The elbow of a six-axis robot joins the upper arm's fork to the rolling forearm. Datum: elbow axis (y) at mid-width; x along the forearm, z up, mm. 300 a year.

- Fork faces at y = ±57.
- Elbow gear: 110 H7 ring seated at y = 32, twelve M4 on a 102 circle; 137 N m peak.
- Opposite axle: seat at y = -56, 52 spigot, six M4 on a 60 circle.
- Stop pin: 18 × 20 shank from y = -56, on a 62 radius, 45° up from x; up to about 23 kN in a crash.
- Roll gear: axis along x at z = 35; 60 H7 ring seated at x = 108, twelve M3 on a 54 circle; 43 N m peak. A 41 pulley passes through.
- Roll motor: 40 square, 104 long, 45.7 from the roll axis; its plate lies at x = 71, on two M4 54 apart.
- Rear cover: gasketed, on the face at x = -62, four M3 at y = ±49, z = -25 and 47. Under it a cable clip, an earth lug and a connector take four M4 on the same face.
- Belt's sight hole: shut by a 22 × 4 rubber cap.
- Elbow zero: a 5 mm pin through the fork into the face at y = 56, on a 62 radius, 45° up from x.
- Cables enter by the axle and leave along the roll axis. Dust, coolant.

Two gears at right angles, a motor and a harness share this housing, so it is a hollow box with a seat on each side. A cored sand casting in A356 makes it in one piece, and the fits are then machined from four sides.

The side faces lie at y = ±56, which leaves 1 mm to each fork face. The outer skin is about 5.5 mm thick. The cheek with the axle and the stop pin has 10 mm, and the pin's shank sits in a boss of 28 to 30 mm that backs it over its full length. The floor under the elbow gear is 6 mm, but 2.9 mm over two grooves that clear the driver, and the wall that carries the roll gear has 8 mm under its screws.

A rear opening of 70 × 103 mm lets the motor in on its plate, and lets a driver reach the roll gear's screws. The front wall has a 42 mm hole for the 41 mm pulley. A 22 mm hole in the side shows the belt, so its tension can be checked without taking the elbow apart.

The part in build123d (millimetres):

```python
"""Elbow housing. The origin lies on the roll axis, so the elbow axis is at z = -35 here. Number 3 marks the elbow's axis, gear and stop, 4 those of the roll; the dog is the stop pin."""

import math
from collections import namedtuple
from functools import cache
from build123d import *
from build123d.topology.shape_core import SkipClean

ELBOW_OFFSET = 35
ELBOW_HUB = (0, -ELBOW_OFFSET)
CENTRE = (0, 0)
STOCK = 2  # on the faces and bores of castings
DRAFT = math.tan(math.radians(1.5))
LEAD_IN = 0.5
PITCH = {3: 0.5, 4: 0.7, 5: 0.8, 6: 1, 8: 1.25, 10: 1.5, 12: 1, 16: 2}
CLEARANCE = {3: 3.4, 4: 4.5, 5: 5.5, 6: 6.6, 10: 11}
DRILL_POINT = 140
GAUGE_PIN, NOTCH = 5, 1.5  # a pin through two reamed holes sets the zero of axes 1, 2, 3 and 5, two notches in line that of 4 and 6
WAYS = {"+X": Vector(1, 0, 0), "-X": Vector(-1, 0, 0), "+Y": Vector(0, 1, 0), "-Y": Vector(0, -1, 0), "+Z": Vector(0, 0, 1), "-Z": Vector(0, 0, -1)}


def sign(side):
    return 1 if side[0] == "+" else -1


def spot(side, level, at):
    """The point at that level along the side's axis; at gives the other two coordinates in the order x, y, z."""
    u, v = at
    return Vector(*{"X": (level, u, v), "Y": (u, level, v), "Z": (u, v, level)}[side[1]])


def seat(side, level, at=CENTRE):
    """A plane there that looks toward the side."""
    return Plane(spot(side, level, at), x_dir=(0, 1, 0) if side[1] == "X" else (1, 0, 0), z_dir=WAYS[side])


def polar(radius, angle, about=CENTRE):
    return (about[0] + radius * math.cos(math.radians(angle)), about[1] + radius * math.sin(math.radians(angle)))


def ring(diameter, count, about=CENTRE, start=None):
    """A bolt circle; it straddles the axes unless start is given."""
    return [polar(diameter / 2, (180 / count if start is None else start) + 360 * k / count, about) for k in range(count)]


def corners(u, v, about=CENTRE):
    return [(about[0] + a * u, about[1] + b * v) for a, b in ((1, 1), (-1, 1), (-1, -1), (1, -1))]


def rod(side, start, end, d, at=CENTRE, d_end=None):
    """A cylinder or cone along the side's axis, d across at start."""
    plane, length = seat(("+" if end > start else "-") + side[1], start, at), abs(end - start)
    return Solid.make_cylinder(d / 2, length, plane) if d_end in (None, d) else Solid.make_cone(d / 2, d_end / 2, length, plane)


def polygon(side, level, points, radius=0):
    wire = Wire.make_polygon([spot(side, level, p) for p in points])
    return Face(wire).fillet_2d(radius, wire.vertices()).outer_wire() if radius else wire


def frame(side, level, box, radius=0, grow=0):
    """The rounded rectangle u0, u1, v0, v1."""
    u0, u1, v0, v1 = box
    return polygon(side, level, [(u0 - grow, v0 - grow), (u1 + grow, v0 - grow), (u1 + grow, v1 + grow), (u0 - grow, v1 + grow)], radius and radius + grow)


def prism(wire, side, length):
    return Solid.extrude(Face(wire), WAYS["+" + side[1]] * length)


def slab(side, start, end, box, radius=0, taper=0):
    """A rounded block from start to end, smaller by taper a side at the end."""
    if taper and radius:
        return Solid.make_loft([frame(side, start, box, radius), frame(side, end, box, radius, -taper)], ruled=True)
    if taper:
        u0, u1, v0, v1 = box
        low, high = ([spot(side, level, p) for p in ((u0 + t, v0 + t), (u1 - t, v0 + t), (u1 - t, v1 - t), (u0 + t, v1 - t))] for level, t in ((start, 0), (end, taper)))
        return Solid(Shell([Face(Wire.make_polygon(points)) for points in (low, high, *((low[k - 1], low[k], high[k], high[k - 1]) for k in range(4)))]))
    return prism(frame(side, start, box, radius), side, end - start)


def spun(profile, side="+Z", at=CENTRE, radius=0):
    """The profile (radius, level) turned about the side's axis; radius rounds its corners."""
    wire = Wire.make_polygon([spot(side, level, (at[0] + r, at[1])) for r, level in profile])
    face = Face(wire)
    if radius:
        face = face.fillet_2d(radius, [v for v in face.vertices() if any(r > 0 and (Vector(v) - spot(side, level, (at[0] + r, at[1]))).length < 1e-6 for r, level in profile)])
    return Solid.revolve(face, 360, Axis(spot(side, 0, at), WAYS["+" + side[1]]))


def inset(points, by):
    """A closed outline, drawn in by so much all round."""
    turn = math.copysign(1, sum(a[0] * b[1] - b[0] * a[1] for a, b in zip(points, points[1:] + points[:1])))
    out = []
    for before, p, after in zip(points[-1:] + points, points, points[1:] + points[:1]):
        way = ((Vector(p) - Vector(before)).normalized() + (Vector(after) - Vector(p)).normalized()).normalized()
        out.append((p[0] - turn * by * way.Y, p[1] + turn * by * way.X))
    return out


def flowing(outlines, side="+Y"):
    """A smooth body through closed outlines, each (level, points)."""
    first, knots = outlines[0][1], [0]
    for a, b in zip(first, first[1:] + first[:1]):
        knots.append(knots[-1] + math.dist(a, b))
    return Solid.make_loft([Wire([Edge.make_spline([spot(side, level, p) for p in points], periodic=True, parameters=knots)]) for level, points in outlines])


def flank(outline, levels, wall=0):
    """The side outline carried across the link, drawn in at each (y, inset)."""
    return flowing([(y, inset(outline, by + wall)) for y, by in levels])


def drafted(side, reach, box, way=1):
    """The box at the parting, drawn in (way = -1: opened out) by the draft toward both ends of the side's axis."""
    return joined(*(slab(side, 0, end, box, 0, way * DRAFT * reach) for end in (-reach, reach)))


def whole(shape):
    """The one solid that a boolean leaves, without its crumbs."""
    solids = [s for part in (shape if isinstance(shape, list) else [shape]) for s in part.solids()]
    return max(solids, key=lambda s: s.volume) if len(solids) > 1 else solids[0]


def common(first, *others):
    with SkipClean():
        for other in others:
            first = whole(first.intersect(other))
    return first


def joined(first, *others):
    with SkipClean():
        return whole(first.fuse(*others))


def less(first, *others):
    with SkipClean():
        return whole(first.cut(*others))


Cut = namedtuple("Cut", "kind side top floor where size note", defaults=(None,))


def facing(side, top, floor, box, radius=0):
    return Cut("pocket", side, top, floor, box, radius)


def bore(side, top, floor, d, at=CENTRE, mouth=None):
    """A round recess; with a mouth it is a fit, H7, and has a lead-in at that level."""
    return Cut("bore", side, top, floor, at, d, mouth)


def back_bore(side, top, floor, d, at=CENTRE):
    """A pilot that lies behind a smaller opening."""
    return Cut("back bore", side, top, floor, at, d)


def groove_ends(cut):
    radius, start, end, about = cut.where
    return [polar(radius, angle, about) for angle in (start, end)]


def groove_outline(cut):
    (radius, start, end, about), half = cut.where, cut.size / 2
    wall = lambda r, a, b: [polar(r, angle, about) for angle in (a, (a + b) / 2, b)]
    tip = lambda a, turn: [polar(half, a + turn + k, polar(radius, a, about)) for k in (0, 90, 180)]
    return Wire([Edge.make_three_point_arc(*(spot(cut.side, cut.floor, p) for p in arc))
        for arc in (wall(radius + half, start, end), tip(end, 0), wall(radius - half, end, start), tip(start, 180))])


def notch(side, top, floor, start, end):
    """A straight witness mark."""
    return Cut("notch", side, top, floor, (start, end), NOTCH)


def holes(side, top, floor, d, points):
    return Cut("drill", side, top, floor, points, d)


def counterbores(side, top, floor, d, points):
    return Cut("counterbore", side, top, floor, points, d)


def tapped(side, top, floor, m, points):
    return Cut("tap", side, top, floor, points, m)


def reamed(side, top, floor, d, points):
    return Cut("ream", side, top, floor, points, d)


def drill_size(cut):
    """Diameter of the drill that opens a hole, and how far it goes past the hole's floor."""
    return {"tap": lambda: (cut.size - PITCH[cut.size], 2.5 * PITCH[cut.size]), "ream": lambda: (cut.size - 0.2, 1)}.get(cut.kind, lambda: (cut.size, 0))()


def drill_point(d):
    return d / 2 / math.tan(math.radians(DRILL_POINT / 2))


def removed(cut):
    """The solids that a cut takes away."""
    kind, side, top, floor, where, size, mouth = cut
    up = sign(side)
    if kind == "pocket":
        return [slab(side, top, floor, where, size)]
    if kind == "recess":
        return [Solid.extrude(where, WAYS["+" + side[1]] * (top - floor))]
    if kind == "groove":
        return [joined(prism(groove_outline(cut), side, top - floor), *(rod(side, top, floor, cut.note, p) for p in groove_ends(cut)))]
    if kind == "notch":
        a, b = (spot(side, floor, p) for p in where)
        along, across = (b - a).normalized() * size / 2, (b - a).normalized().cross(WAYS[side]) * size / 2
        ends = [Edge.make_three_point_arc(p + across, p + along * s, p - across) for p, s in ((a, -1), (b, 1))]
        return [prism(Wire([*ends, *(Edge.make_line(a + across * s, b + across * s) for s in (1, -1))]), side, top - floor)]
    if kind in ("bore", "back bore", "line bore", "lead-in"):
        r = size / 2
        wall = [(r, top)] if mouth is None else [(r, mouth - up * LEAD_IN), (r + LEAD_IN + 0.2, mouth + up * 0.2), (r + LEAD_IN + 0.2, top)]
        return [spun([(0, floor), (r, floor), *wall, (0, top)], side, where)]
    if kind in ("rim", "ring groove"):
        return [spun([(mouth / 2, floor), (size / 2, floor), (size / 2, top), (mouth / 2, top)], side, where)]
    if kind == "counterbore":
        return [rod(side, top, floor, size, p) for p in where]
    d, past = drill_size(cut)
    end = floor - up * past
    step = [(d / 2, floor), (size / 2, floor)] if past else []
    return [spun([(0, end - up * drill_point(d)), (d / 2, end), *step, (size / 2, top + up * 0.3), (0, top + up * 0.3)], side, p) for p in where]


def machine(cuts):
    """Takes the cuts off the part that is being built."""
    with SkipClean():
        for cut in cuts:
            add(removed(cut), mode=Mode.SUBTRACT, clean=False)


Motor = namedtuple("Motor", "watts torque frame length pilot circle screw shaft stub flange rotor plugs grams")
MOTOR_750 = Motor(750, 2.4, 80, 115, 70, 90, 6, 19, 35, 8, (44, 44), 94, 2900)  # axis 1
MOTOR_400 = Motor(400, 1.3, 60, 108, 50, 70, 5, 14, 21, 7, (34, 42), 88, 1600)  # axis 3
MOTOR_100 = Motor(100, 0.32, 40, 92, 30, 46, 3, 8, 25, 5, (20, 34), 75, 620)  # axis 5
Reducer = namedtuple("Reducer", "size ratio outer outer_circle screw count ring inner inner_circle length cup shaft bore reach seal o_ring grams")
REDUCER = {
    1: Reducer(32, 80, 142, 132, 5, 12, 22, 110, 100, 40, 81, 45, 36, (1, 77), (27.5, 6), (82, 2), (1130, 1420, 740)),
    2: Reducer(32, 100, 142, 132, 5, 12, 22, 110, 100, 40, 81, 32, 19, (8, 39), (28, 6), (86, 2), (1150, 1380, 570)),
    3: Reducer(25, 80, 110, 102, 4, 12, 14, 85, 77, 34, 63, 14, 0, (1, 60), (18.5, 5), (64, 2), (520, 760, 320)),
    4: Reducer(17, 50, 80, 74, 3, 12, 11, 60, 54, 27, 43, 25, 19, (1, 49), (17, 6), (44, 1.5), (225, 305, 135)),
    5: Reducer(17, 80, 80, 74, 3, 12, 7, 60, 54, 26.5, 43, 8, 0, (1, 37.5), (11, 5), (44, 1.5), (175, 280, 75)),
    6: Reducer(14, 50, 70, 64, 3, 8, 7, 52, 46, 24, 35, 16, 8, (1, 23), None, (36, 1.5), (130, 205, 62)),
}
SEAT_RELIEF, RELIEF_DEPTH = {2: 72, 3: 46}, 1  # the middle of these units' seats stays as cast, for the fixture's clamps
END_CAPS = {"End cap": (32, 5), "Sight cap": (22, 4)}
Belt = namedtuple("Belt", "pitch teeth motor_teeth centres width")
BELT = {1: Belt(5, 40, 40, 80, 12), 3: Belt(5, 24, 24, 200, 12), 4: Belt(3, 40, 22, 45.7, 6), 5: Belt(3, 26, 26, 150, 6)}
Support = namedtuple("Support", "bore outer width collar spring waves spigot hollow circle screw count retainer retainer_circle play")
LARGE = Support(70, 90, 10, 1.5, 1.5, 6, 52, 48, 60, 4, 6, 103, 97, 0.8)
Plate = namedtuple("Plate", "motor thickness outline radius slots screw eye", defaults=(None,))
PLATES = {
    1: Plate(MOTOR_750, 6, [(42, -42), (42, -12), (55, -7), (55, 7), (42, 12), (42, 42), (0, 42), (-16, 58.5), (-61, 58.5), (-61, -58.5), (-16, -58.5), (0, -42)], 4,
        [(-27, 49), (-27, -49), (-51, 49), (-51, -49)], 6, (47, 0)),
    3: Plate(MOTOR_400, 5, [(31, -19), (29, -29), (19, -31), (-36, -33), (-79, -33), (-79, -21), (-34, -21), (-34, 21), (-79, 21), (-79, 33), (-36, 33), (19, 31),
        (29, 29), (31, 19)], 3, [(-45, 27), (-45, -27), (-70, 27), (-70, -27)], 4),
    4: Plate(MOTOR_100, 3, [(22, -22), (22, 22), (8, 32.5), (-8, 32.5), (-22, 22), (-22, -22), (-8, -32.5), (8, -32.5)], 3, [(0, 27), (0, -27)], 4),
}
PLATES[5] = PLATES[4]
Stop = namedtuple("Stop", "radius dog groove hole depth stem")  # diameter of the dog, width of the groove, its end holes, its depth, length of the block's stem
STOPS = {2: Stop(77, 20, 12, 14, 12.5, 22), 3: Stop(62, 13, 14, 16, 8.5, 14), 5: Stop(39, 6, 7, 8.5, 4.5, 0)}
DOG3_SHANK = (18, 20)


def reducer_seat(axis, side, top, mouth, floor, at=CENTRE):
    """The bore that takes a reducer's outer ring and seal, with its tapped holes."""
    r = REDUCER[axis]
    return [bore(side, top, floor, r.outer, at, mouth), tapped(side, floor, floor - sign(side) * (1.5 * r.screw + 2.5), r.screw, ring(r.outer_circle, r.count, at))]


def axle_seat(s, side, face, depth, thread, at):
    """The bore and tapped holes for a hollow axle."""
    return [bore(side, face + sign(side), face - sign(side) * depth, s.spigot, at), tapped(side, face, face - sign(side) * thread, s.screw, ring(s.circle, s.count, at))]


SPLINE3_Y = 66
REDUCER3_Y = SPLINE3_Y - REDUCER[3].length


def plate_screws(axis, motor_at, turn):
    """Where a motor plate's slots lie when its x points along the angle turn."""
    return [polar(math.hypot(u, v), turn + math.degrees(math.atan2(v, u)), motor_at) for u, v in PLATES[axis].slots]


ZERO3_ANGLE = -45  # with the forearm square to the arm
DOG3_ANGLE = 45  # in the elbow
ELBOW_SIDE = [(135, 65), (110, 65), (50, 61), (0, 54), (-62, 40), (-88, 10), (-95, -30), (-85, -66), (-62, -90), (-30, -103), (5, -107), (45, -99), (80, -84),
    (110, -66), (135, -55), (150, 0)]
ELBOW_ROUNDING = [(-60, 11), (0, 0), (60, 11)]
ELBOW_HALF, ELBOW_FRONT, ELBOW_BACK = 56, 110, -62
ELBOW_OPENING, ELBOW_FLOOR = (-45, 25, -73, 30), REDUCER3_Y - 6  # the floor carries unit 3
FLOOR_HOLE = 30  # the fixture's clamps bear round it
ELBOW_SCREWS = corners(49, 36, (0, -24))
SPLINE4_X, WALL4_X, PLATE4_X = ELBOW_FRONT - 2, 100, 71
MOTOR4_TURN = -102
MOTOR4_AT = polar(BELT[4].centres, MOTOR4_TURN)
PLATE4_SCREWS = plate_screws(4, MOTOR4_AT, MOTOR4_TURN)
INPUT4_BORE = 42  # lets the pulley through
DOG3_AT, DOG3_FLOOR = polar(STOPS[3].radius, DOG3_ANGLE, ELBOW_HUB), DOG3_SHANK[1] - ELBOW_HALF
SIGHT_HOLE = (90, -28)  # belt 4 is seen and plucked through it, beyond the reach of the upper arm's fork
ELBOW_CLIP, ELBOW_EARTH, JUNCTION_SCREWS = (32, 0), (33, -69), [(33, -58), (33, -12)]  # on the rear rim
ELBOW_CUTS = [
    *(facing(s, sign(s) * (ELBOW_HALF + 3), sign(s) * ELBOW_HALF, (-80, 130, -125, 80)) for s in ("+Y", "-Y")),
    *reducer_seat(3, "+Y", ELBOW_HALF + 1, ELBOW_HALF, REDUCER3_Y, ELBOW_HUB),
    bore("+Y", ELBOW_HALF + 1, ELBOW_HALF - 10, END_CAPS["Sight cap"][0], SIGHT_HOLE, ELBOW_HALF),
    reamed("+Y", ELBOW_HALF, ELBOW_HALF - 8, GAUGE_PIN, [polar(STOPS[3].radius, ZERO3_ANGLE + 90, ELBOW_HUB)]),
    notch("+Y", ELBOW_HALF + 1, ELBOW_HALF - 0.5, (ELBOW_FRONT - 6, 0), (ELBOW_FRONT + 3, 0)),
    *axle_seat(LARGE, "-Y", -ELBOW_HALF, 13, 12, ELBOW_HUB),
    bore("-Y", -ELBOW_HALF - 1, DOG3_FLOOR, DOG3_SHANK[0], DOG3_AT, -ELBOW_HALF),
    holes("-Y", DOG3_FLOOR, DOG3_FLOOR + 6, 5, [DOG3_AT]),
    facing("+X", ELBOW_FRONT + 5, ELBOW_FRONT, (-75, 75, -90, 80)),
    bore("+X", ELBOW_FRONT + 1, SPLINE4_X, REDUCER[4].inner, mouth=ELBOW_FRONT),
    bore("+X", SPLINE4_X + 1, WALL4_X - 4, INPUT4_BORE),
    back_bore("+X", WALL4_X, WALL4_X - 4, 62),
    holes("+X", SPLINE4_X, WALL4_X - 1, CLEARANCE[3], ring(REDUCER[4].inner_circle, 12)),
    counterbores("+X", ELBOW_FRONT + 1, PLATE4_X + 11, 5, PLATE4_SCREWS),
    tapped("+X", PLATE4_X + 11, PLATE4_X - 1.5, 4, PLATE4_SCREWS),
    facing("-X", ELBOW_BACK - 5, ELBOW_BACK, (-75, 75, -110, 60)),
    counterbores("-X", PLATE4_X - 4, PLATE4_X, 13, PLATE4_SCREWS),
    tapped("-X", ELBOW_BACK, ELBOW_BACK + 7, 3, ELBOW_SCREWS),
    tapped("-X", ELBOW_BACK, ELBOW_BACK + 7.2, 4, [ELBOW_CLIP, ELBOW_EARTH, *JUNCTION_SCREWS]),
]


@cache
def elbow_skin():
    body = common(flank(ELBOW_SIDE, ELBOW_ROUNDING), drafted("+Y", ELBOW_HALF + STOCK, (ELBOW_BACK - STOCK - 1, ELBOW_FRONT + STOCK + 1, -200, 200)))
    r, floor, middle, relief = REDUCER[3].outer / 2 - STOCK, REDUCER3_Y + STOCK, SEAT_RELIEF[3] / 2, REDUCER3_Y - RELIEF_DEPTH
    return less(body, spun([(0, 60), (r, 60), (r - 1, floor), (middle + 1, floor), (middle, relief), (0, relief)], "+Y", ELBOW_HUB))


@cache
def elbow_room():
    space = joined(slab("+Y", -46, ELBOW_FLOOR, (-55, WALL4_X - STOCK, -150, 150)), slab("+Y", 20, 49, (64, WALL4_X - STOCK, -150, 150)))
    key_ways = [rod("+X", -75, 70, 6, p) for p in ring(REDUCER[4].inner_circle, 12) if p[0] > ELBOW_FLOOR - 3]  # for the driver, to the screws of unit 4
    room = joined(common(flank(ELBOW_SIDE, ELBOW_ROUNDING, 5.5), space), slab("+X", -75, -45, ELBOW_OPENING, 12), rod("+X", 90, 120, INPUT4_BORE - 2 * STOCK),
        rod("+Y", -65, -40, LARGE.spigot - 2 * STOCK, ELBOW_HUB), rod("+Y", ELBOW_FLOOR - 5, REDUCER3_Y + 5, FLOOR_HOLE, ELBOW_HUB), *key_ways)
    return less(room, rod("+Y", -50, DOG3_FLOOR + 4, DOG3_SHANK[0] + 12, DOG3_AT, DOG3_SHANK[0] + 10), *(rod("+X", PLATE4_X - STOCK, ELBOW_FRONT, 11, p) for p in PLATE4_SCREWS))


def elbow_casting():
    return less(elbow_skin(), elbow_room())


blank = elbow_casting()
cuts = ELBOW_CUTS

with BuildPart() as part:
    add(blank, clean=False)
    machine(cuts)

result = part.part
```
